The tray is the moving floor of a cold drawer that carries two sample plates. Sizes in mm: depths from the back of the drawer front's plug, heights from the lower edge of the frame's opening.

- Opening: 160 wide, 54 high, from 5 ahead to 2 back. With the drawer open 220, the tray should cover much of it to hold cold air in.
- Slides: between liner walls 163.9 apart, each taking 10 to 10.5. M4 screws at height 15, 37.5 and 152.5 back.
- Air ducts: 141.9 apart, from height 29.5 up.
- Drawer front: M3 screws 60 either side at height 13.
- Nest plate: 136.4 wide, 3.4 to 200.6 back, lying flat, fixed 40 either side, 102 back. Sample plates reach 45.9 above its underside.
- Air blows from behind and must reach the plates; screw tips end the room 231 back.
- Load 20 N, pull 12 N, condensate.
- 900 a year.

I fold the tray from one 1.5 mm sheet of 5052 aluminium and anodise it against condensate. It is 143.4 mm wide, which leaves 10.25 mm for each slide.

The rear wall does the unusual work. It is 50 mm high, and with the drawer open it stands in the frame's opening, 2 mm clear above and below. It covers about 60% of the opening. It is only 135.3 mm wide, so it passes between the ducts with 3.3 mm on each side. Four slots, 24 x 14 mm, let the fan's air through to the plates.

The other walls are 21 mm high, enough for clinched nuts and 6.5 mm below the ducts. Each side takes 10 N between screws 115 mm apart: 10 x 115/4 = 288 N mm on a section modulus of 112 mm³, or 2.6 MPa.

The floor's underside lies 2 mm above the opening's lower edge, and the plates pass its top with 4.6 mm to spare.

CAD program (FreeCAD, mm):

```python
"""Tray.

y runs to the back from 2 mm behind the back of the drawer front's plug.
z = 0 is the floor's underside, 2 mm above the lower edge of the frame's opening.
PAD_Z, SLIDE_Z and TRAY_Z count from the housing's underside, 21 mm below that edge.
"""

import FreeCAD as App
import Part
from FreeCAD import Vector
import math

SIDES = (-1, 1)
T = 1.52  # all aluminium sheet, and its inside bend radius
BEND = 2 * T
RELIEF = 1  # corner cut-outs reach this far past the bends
CLINCH = {3: (4.2, 6.3, 1.5), 4: (5.4, 7.9, 2)}  # hole, body diameter, body height
WIDTH = 194
INSIDE_X = WIDTH / 2 - T
SIDE_FOAM = 12
LINER_X = INSIDE_X - SIDE_FOAM
FRAME_FACE = 7
FRONT_GAP = 1
PLUG_T = 6
FRONT_Y = -FRAME_FACE - FRONT_GAP  # the front's back
PAD_Z = 34
FRONT_SCREW_X = 60
SLIDE_T = 10
SLIDE_Y = 0.5
SLIDE_Z = 36
SLIDE_ROOM = SLIDE_T + 0.25  # the slides take 10 to 10.5
RAIL_HOLES = (35, 150)
TRAY_X, TRAY_Y, TRAY_Z = LINER_X - T - SLIDE_ROOM, (FRONT_Y + PLUG_T, 216), 23
TRAY_SIDE, TRAY_WALL = 21, 50
VENT, VENT_PITCH, VENT_Z = (24, 14, 3), 32, 26
NEST_Y = 100
CLIP_X = 40
UP = Vector(0, 0, 1)
FRONT = Vector(0, -1, 0)


def drilled(shape, places, d, way):
    return shape.cut([Part.makeCylinder(d / 2, 40, p - way * 20, way) for p in places])


def pan(width, length, left, right, front, back):
    """A sheet on z = 0 with flanges of these heights folded up."""
    flanges, corner = (front, right, back, left), BEND + RELIEF
    sheet = Part.makeBox(width - 2 * BEND, length - 2 * BEND, T, Vector(BEND - width / 2, BEND - length / 2, 0))
    sheet = sheet.cut([
        Part.makeBox(2 * corner, 2 * corner, T, Vector(x * width / 2 - corner, y * length / 2 - corner, 0))
        for x in SIDES for y in SIDES
    ])
    folds = []
    for k, high in enumerate(flanges):
        span, reach = (length, width) if k % 2 else (width, length)

        def point(y, z):
            return Vector(corner - span / 2, y - reach / 2, z)

        outer = BEND - BEND * math.sqrt(0.5)
        inner = BEND - T * math.sqrt(0.5)
        profile = Part.Wire([
            Part.Arc(point(BEND, 0), point(outer, outer), point(0, BEND)).toShape(),
            Part.makeLine(point(0, BEND), point(0, high)),
            Part.makeLine(point(0, high), point(T, high)),
            Part.makeLine(point(T, high), point(T, BEND)),
            Part.Arc(point(T, BEND), point(inner, inner), point(BEND, T)).toShape(),
            Part.makeLine(point(BEND, T), point(BEND, 0)),
        ])
        fold = Part.Face(profile).extrude(Vector(span - 2 * corner, 0, 0))
        folds.append(fold.rotated(Vector(0, 0, 0), UP, 90 * k))
    return sheet.multiFuse(folds).removeSplitter()


front, back = TRAY_Y
tray = pan(2 * TRAY_X, back - front, TRAY_SIDE, TRAY_SIDE, TRAY_SIDE, TRAY_WALL)
tray = tray.translated(Vector(0, (front + back) / 2, 0))
for s in SIDES:
    rail_holes = [Vector(s * TRAY_X, SLIDE_Y + y, SLIDE_Z - TRAY_Z) for y in RAIL_HOLES]
    tray = drilled(tray, rail_holes, CLINCH[4][0], Vector(s, 0, 0))
tray = drilled(tray, [Vector(s * FRONT_SCREW_X, front, PAD_Z - TRAY_Z) for s in SIDES], CLINCH[3][0], FRONT)
tray = drilled(tray, [Vector(s * CLIP_X, NEST_Y, 0) for s in SIDES], 3, UP)

vent_x, vent_z, vent_r = VENT
vent = Part.makeBox(vent_x, 3 * T, vent_z, Vector(-vent_x / 2, back - 2 * T, VENT_Z - vent_z / 2))
vent = vent.makeFillet(vent_r, [e for e in vent.Edges if e.BoundBox.YLength > T])
tray = tray.cut([vent.translated(Vector((i - 1.5) * VENT_PITCH, 0, 0)) for i in range(4)])

result = tray
Part.show(result)
```
